A control box with two doors hangs on the front of a switchgear frame. This part closes it underneath. Datum: middle of the frame's front face, underside of the box; x right, y forward, z up, mm.

- Box sides of 2 mm sheet stand on it, with outer faces at x±372.5, from y0 to y105; their front rims are 20 wide.
- The doors' lower rims close against its front at y105, z10–12.
- A post between the doors, x±24, starts at z20 and needs a footing at y103–105.
- A locking bar, 11 wide, already hangs in the frame at x84.5, y11–16 when the box is pushed on from the front. It slides 14 mm up and down.
- M8 earth bolt at x−230, y50.
- Two loose hand levers, up to Ø25 and under 1 kg together, lie on it and must not roll out.
- Indoors, 600 a year.

This is a flat plate with one fold, laser cut and bent from 2 mm DC01, and powder coated once the box is welded.

The front edge folds up 20 mm and does three jobs:
- The door rims land on it with 8 mm to spare above them.
- The middle post stands on its edge.
- It rises 18 mm above the sheet, higher than the 12.5 mm centre of a Ø25 lever, so the levers cannot roll out.

The fold stops 20.5 mm short of each end, which leaves 0.5 mm beside the 20 mm rims of the box sides. The corners run on flat under those rims, and a 2 mm slit parts each one from the bend.

The locking bar is already in place when the box arrives, so a closed hole could not pass over it. A notch open to the rear can. It is 14 mm wide and 18 mm deep, with 1.5 mm on each side of the bar and 2 mm in front. A Ø9 hole takes the earth bolt. Coated all over, the sheet would leave the earth wire's lug on an insulating film, so the top face is masked to Ø20 round this hole before coating. An M8 ring lug is about 15 mm wide, which leaves 2.5 mm round it for the placing of the mask. Bare DC01 rusts even indoors, so the ring is wiped with contact grease before the lug is bolted down.

The part in CadQuery (millimetres):

```python
"""Wide box bottom. Here y runs rearward: the brief's y105 is y = -105."""

import math

import cadquery as cq

WIDE = 750
T = 2  # sheet; every bend has an inside radius of one thickness
SEAM = 5  # between neighbouring frames, room for the rivet heads
BOX_D, BOX_RIM = 105, 20
ISOLATOR_U = 187.5
LEVER_T = 5
MECH_Y, MECH_GAP = -46, 80  # mechanism that carries the locking bar: its middle plane, and the room between its two plates
BACK_Y = MECH_Y + MECH_GAP / 2
STUD_COLLAR = 5
BOLT_U = -103
SWITCH_U = ISOLATOR_U
BOX_EARTH_BOLT = (-230, -50)

half = (WIDE - SEAM) / 2  # from the panel's middle to the outside of its side wall
bend_y = -BOX_D + 2 * T  # where the flat sheet meets the bend
tab_x = half - (BOX_RIM - 1.5)
flange_x = half - (BOX_RIM + 0.5)

# flat sheet, with a tab at each end of the flange
plate = (
    cq.Workplane("XY")
    .polyline([
        (-half, -BOX_D), (-tab_x, -BOX_D), (-tab_x, bend_y), (tab_x, bend_y),
        (tab_x, -BOX_D), (half, -BOX_D), (half, 0), (-half, 0),
    ])
    .close()
    .extrude(T)
)

# flange folded up along the low edge
s = math.sqrt(0.5)
flange = (
    cq.Workplane("YZ", origin=(-flange_x, bend_y, 0))
    .moveTo(0, 0)
    .threePointArc((-2 * T * s, 2 * T * (1 - s)), (-2 * T, 2 * T))
    .lineTo(-2 * T, BOX_RIM)
    .lineTo(-T, BOX_RIM)
    .lineTo(-T, 2 * T)
    .threePointArc((-T * s, 2 * T - T * s), (0, T))
    .close()
    .extrude(2 * flange_x)
)

# notch for the locking bar, open at the back edge
bolt = SWITCH_U + BOLT_U
notch_y0, notch_y1 = BACK_Y - STUD_COLLAR - LEVER_T - 2, 5
notch = (
    cq.Workplane("XY")
    .center(bolt, (notch_y0 + notch_y1) / 2)
    .rect(14, notch_y1 - notch_y0)
    .extrude(T)
    .edges("|Z")
    .fillet(2)
)

# earth bolt; the top face is masked to 20 diameter round it before coating, so that the lug meets bare steel
earth_hole = cq.Workplane("XY").center(*BOX_EARTH_BOLT).circle(9 / 2).extrude(T)

result = plate.union(flange).cut(notch).cut(earth_hole)
```
